A cleaning robot backs up to a cabinet that charges and fills it. Its drive wheels must end up standing on a base that belongs to the cabinet, so that the robot's own weight stops it from pushing the cabinet away.

Datum: the foot of the cabinet's upper front face; y to the rear, in mm.
- Cabinet: 540 wide. Its front sheet meets the base at y 53 and its back ends at y 177; steel sheets are welded on.
- Tyres: 140 diameter, 43 wide, centred at x ±187.5, y -150 when docked, 250 N each.
- Each wheel has 6 N·m to climb on. The caster, 343 ahead of the drive axle, stays on the room's floor.
- Footprint at most 600 x 600.
- Wet at times; bare hands carry it.
- 1,500 a year. The deburring drum is too small for it.

The robot has to climb on to it, so thin is good. At 2 mm, a 140 mm tyre with 250 N needs 250 N x 16.6 mm = 4.2 N·m to get over the square edge, within its 6 N·m. With the caster still on the room's floor, the robot's back rises by about 2.5 mm, which the docking parts must take up.

The plate lies flat on the floor, so the tyres only press on it and it needs no ribs. S235 of 2 mm welds well to the cabinet. It measures 540 x 484 mm and reaches 157 mm ahead of the tyres' centres, so the wheels are well on before the robot touches the cabinet. At 4.1 kg it also adds weight low down.

It is laser-cut with front corners of 55 mm radius. Hands grip its rim, so the edges are brushed to a 0.3 mm break before the welded cabinet is powder coated.

The part in build123d (millimetres):

```python
"""Station floor."""

import math
from build123d import *

EDGE_BREAK = 0.3  # blanks too large to tumble have their cut edges brushed off by so much before they are coated
DOCK_HALF = 270
DOCK_DEPTH = 177
DOCK_FLOOR = 2
DOCK_REACH = -307
X, Y, Z = Vector(1, 0, 0), Vector(0, 1, 0), Vector(0, 0, 1)
ADD = Mode.ADD


def across(axis, at):
    """The sketch plane square to an axis: its coordinates are (y, z), (x, z) or (x, y)."""
    return {"x": Plane.YZ.offset(at), "y": Plane.XZ.offset(-at), "z": Plane.XY.offset(at)}[axis]


def outline(corners):
    """A face through corners (u, v) or (u, v, radius)."""
    points, runs = [Vector(c[0], c[1]) for c in corners], []
    for k, (corner, p) in enumerate(zip(corners, points)):
        if len(corner) < 3 or not corner[2]:
            runs.append([p])
            continue
        a, b = (points[k - 1] - p).normalized(), (points[(k + 1) % len(points)] - p).normalized()
        half, r = math.acos(a.dot(b)) / 2, corner[2]
        runs.append([p + a * (r / math.tan(half)), p + (a + b).normalized() * (r / math.sin(half) - r), p + b * (r / math.tan(half))])
    edges = []
    for run, after in zip(runs, runs[1:] + runs[:1]):
        if len(run) == 3:
            edges.append(Edge.make_three_point_arc(*run))
        if (after[0] - run[-1]).length > 1e-6:
            edges.append(Edge.make_line(run[-1], after[0]))
    face = Face(Wire(edges))
    return face if face.normal_at().Z > 0 else -face


def mirrored(half):
    """A symmetric outline from its corners on the +u side."""
    return half + [(-c[0], *c[1:]) for c in reversed(half)]


def prism(axis, corners, span, mode=ADD):
    """Sketches an outline square to an axis, and extrudes it over a span of that axis."""
    with BuildSketch(across(axis, span[0])) as sketch:
        add(outline(corners))
    extrude(sketch.sketch, amount=abs(span[1] - span[0]), dir={"x": X, "y": Y, "z": Z}[axis] * (span[1] - span[0]), mode=mode)


def cut_edges(part, t):
    """The edges that the cuts round a blank and its windows leave on both faces of the sheet."""
    is_cut = lambda face: 2 * face.area / face.outer_wire().length < t
    cuts = {edge for face in part.faces() if is_cut(face) for edge in face.edges()}
    return [edge for face in part.faces() if not is_cut(face) for edge in face.edges() if edge in cuts and edge.length > 1.5 * t and not edge.is_closed]


brushed = True

with BuildPart() as p:
    prism("z", mirrored([(DOCK_HALF, DOCK_REACH, 55), (DOCK_HALF, DOCK_DEPTH, 1)]), (0, DOCK_FLOOR))
    if brushed:
        chamfer(cut_edges(p.part, DOCK_FLOOR), EDGE_BREAK)

result = p.part
```
